Please design the bar that carries two motors of a small ducted drone, one at each end. All positions are along the bar from its middle.

- At ±9.5 mm, an M3 screw clamps it between a flat plate below and a 5 mm standoff above.
- At ±55.5 mm, a motor stands on top. It is held by four M2 screws on a 9 or 12 mm circle, at 45 degrees to the bar, and its shaft end needs a clear hole of at least 4.5 mm.
- At ±99 mm, a 2 mm screw comes up through it into the propeller guard. A bump on the guard can push the bar sideways there with up to 25 N.

Each motor lifts with up to 5.6 N. The bar lies in the propellers' outflow, so keep it narrow. It must be light, and carbon laminate is not available to us. Build quantity is 600 a year.

The lift acts 46 mm outboard of the clamp, so the bending moment is 5.6 × 46 = 258 N mm, greatest at the M3 hole. I use 3 mm phenolic laminate, drilled and routed flat. The bar is 11 mm wide at its middle and tapers to 6 mm at the tips, following the moment and keeping out of the airflow. At the M3 hole 7.3 mm of width is left, which gives 24 MPa against roughly 100 MPa. It will still bend about 1.2 mm at the motor. In 2 mm sheet that would be about 4 mm.

Each motor gets an 18 mm round pad, blended into the bar with 4 mm radii. Four radial slots, 2.2 mm wide, take both screw circles, so one bar suits either motor. The centre hole is 5 mm.

Beyond the motor a slot of 26.5 by 2.8 mm lightens the bar. A bump strains the strips beside it most, so they need a test.

CAD program (FreeCAD, mm):

```python
"""Cross bar."""

import math

import FreeCAD as App
import Part
from FreeCAD import Vector

MOTOR_TRACK = 111            # between the motors of one bar
POST_TRACK = 19              # between the standoffs of one bar
TIP_REACH = 43.5             # from a motor's axis to its duct screw
M3_CLEAR = 3.2
M2_CLEAR = 2.2
BAR_T = 3
BAR_ROOT_W = 11
BAR_TIP_W = 6
PAD_D = 18
PAD_BLEND_R = 4
PAD_HOLE_D = 5
MOTOR_CIRCLES = (9, 12)      # M2 bolt circles of 13xx and 14xx motors
MOTOR_SLOT_ANGLE = 45
BAR_SLOT_FROM, BAR_SLOT_TO, BAR_SLOT_W = 12, 38.5, 2.8    # from the motor's axis
MOTOR_X = MOTOR_TRACK / 2
TIP_X = MOTOR_X + TIP_REACH


def round_ended(half_length, end_w, middle_w):
    """A plate along the X axis with round ends, from the end centres' distance and the widths."""
    x, r, m = half_length, end_w / 2, middle_w / 2
    edges = [
        Part.LineSegment(Vector(x, r, 0), Vector(0, m, 0)).toShape(),
        Part.LineSegment(Vector(0, m, 0), Vector(-x, r, 0)).toShape(),
        Part.Arc(Vector(-x, r, 0), Vector(-x - r, 0, 0), Vector(-x, -r, 0)).toShape(),
        Part.LineSegment(Vector(-x, -r, 0), Vector(0, -m, 0)).toShape(),
        Part.LineSegment(Vector(0, -m, 0), Vector(x, -r, 0)).toShape(),
        Part.Arc(Vector(x, -r, 0), Vector(x + r, 0, 0), Vector(x, r, 0)).toShape(),
    ]
    return Part.Face(Part.Wire(edges)).extrude(Vector(0, 0, BAR_T))


def slot(centers, width):
    """A straight slot along the X axis, centred on the origin."""
    return round_ended(centers / 2, width, width).removeSplitter()


def cylinder(d, x):
    """A cylinder through the bar's thickness, on the X axis."""
    return Part.makeCylinder(d / 2, BAR_T, Vector(x, 0, 0))


small, large = MOTOR_CIRCLES
bar = round_ended(TIP_X, BAR_TIP_W, BAR_ROOT_W)
bar = bar.fuse([cylinder(PAD_D, x) for x in (-MOTOR_X, MOTOR_X)]).removeSplitter()
corners = [
    e for e in bar.Edges
    if abs(e.CenterOfMass.z - BAR_T / 2) < 0.01
    and PAD_D / 4 < abs(abs(e.CenterOfMass.x) - MOTOR_X) < PAD_D / 2
    and abs(e.CenterOfMass.y) > 1
]
bar = bar.makeFillet(PAD_BLEND_R, corners)

cuts = []
motor_slot = slot((large - small) / 2, M2_CLEAR)
bar_slot = slot(BAR_SLOT_TO - BAR_SLOT_FROM - BAR_SLOT_W, BAR_SLOT_W)
for side in (-1, 1):
    cuts.append(cylinder(PAD_HOLE_D, side * MOTOR_X))
    for i in range(4):
        angle = MOTOR_SLOT_ANGLE + i * 90
        a = math.radians(angle)
        r = (small + large) / 4
        center = Vector(side * MOTOR_X + r * math.cos(a), r * math.sin(a), 0)
        cuts.append(motor_slot.rotated(Vector(0, 0, 0), Vector(0, 0, 1), angle).translated(center))
    cuts.append(bar_slot.translated(Vector(side * (MOTOR_X + (BAR_SLOT_FROM + BAR_SLOT_TO) / 2), 0, 0)))
    cuts.append(cylinder(M3_CLEAR, side * POST_TRACK / 2))
    cuts.append(cylinder(M2_CLEAR, side * TIP_X))

result = bar.cut(cuts)
Part.show(result)
```
